Four brackets, 90° apart, hang a furnace's insulation cage inside its chamber. The cage gets hot and grows; the chamber stays cold. Design the bracket. Radii are from the chamber axis, with the cage cold.

- It is fixed to the cage wall, whose outside radius is 1,384 mm.
- It rests on the 50 mm flange of a fixed bronze sleeve. The sleeve is 24 mm across and upright at radius 1,445 mm.
- A fixed lug lies 20.5 mm above that flange.
- The cage may grow by 12 mm in radius. It must slide freely and stay centred within about 0.5 mm.
- The chamber's bore, radius 1,500 mm, must never be touched.
- Cage and felt weigh about 980 kg. Assume that two opposite brackets carry it all: 4.8 kN each.
- Vacuum or argon. Twelve a year.

Growth is the main demand: a bracket bolted fast would strain the cage each time it heats up. So this one is a flat plate with a radial slot that slides along the fixed sleeve.

The slot is 25 mm wide, which leaves 0.5 mm on either side of the 24 mm sleeve. Four such slots at 90° let the cage grow while their flanks keep it centred. The slot's end centres lie at radii 1,433 and 1,447 mm, so the sleeve at 1,445 mm has the 12 mm it needs toward the inner end.

The plate is 20 mm thick, which leaves 0.5 mm under the lug, and 90 mm wide. At the cage wall, bending is 4,800 N x 61 mm / (90 x 20² / 6) = 49 MPa, moderate for warm 304.

It ends at radius 1,480 mm: its corners stay 19 mm from the chamber's bore when cold, 7 mm when hot. The inner edge is cut to the cage's radius for welding. All of this is outline, so laser cutting from plate finishes it.

The part in FreeCAD (millimetres):

```python
"""Cage hanger."""

import math

import FreeCAD as App
import Part
from FreeCAD import Vector

FELT_T = 200
FELT_R = 1180
CAGE_R = FELT_R + FELT_T + 1
CAGE_T = 3
HANGER = (96, 90, 20)
HANGER_BOLT_R = 1445
HANGER_BUSH_D = 24
HANGER_PLAY = 0.5
CAGE_GROWTH = 12


def slot(x, spacing, d, h):
    """Upright slot along x, centred on (x, 0), with its arc centres spacing apart."""
    x0, x1, r = x - spacing / 2, x + spacing / 2, d / 2
    wire = Part.Wire([
        Part.LineSegment(Vector(x0, -r, 0), Vector(x1, -r, 0)).toShape(),
        Part.Arc(Vector(x1, -r, 0), Vector(x1 + r, 0, 0), Vector(x1, r, 0)).toShape(),
        Part.LineSegment(Vector(x1, r, 0), Vector(x0, r, 0)).toShape(),
        Part.Arc(Vector(x0, r, 0), Vector(x0 - r, 0, 0), Vector(x0, -r, 0)).toShape(),
    ])
    return Part.Face(wire).extrude(Vector(0, 0, h))


length, w, t = HANGER
inner_r = CAGE_R + CAGE_T
outer_x = inner_r + length
corner_x = math.sqrt(inner_r**2 - (w / 2) ** 2)

# The inner end follows the outside of the cage
sides = Part.makePolygon([
    Vector(corner_x, -w / 2, 0),
    Vector(outer_x, -w / 2, 0),
    Vector(outer_x, w / 2, 0),
    Vector(corner_x, w / 2, 0),
])
inner_end = Part.Arc(
    Vector(corner_x, w / 2, 0), Vector(inner_r, 0, 0), Vector(corner_x, -w / 2, 0)
).toShape()
piece = Part.Face(Part.Wire(sides.Edges + [inner_end])).extrude(Vector(0, 0, t))

piece = piece.cut(
    slot(HANGER_BOLT_R + 1 - CAGE_GROWTH / 2, CAGE_GROWTH + 2, HANGER_BUSH_D + 2 * HANGER_PLAY, t)
)

result = piece
Part.show(result)
```
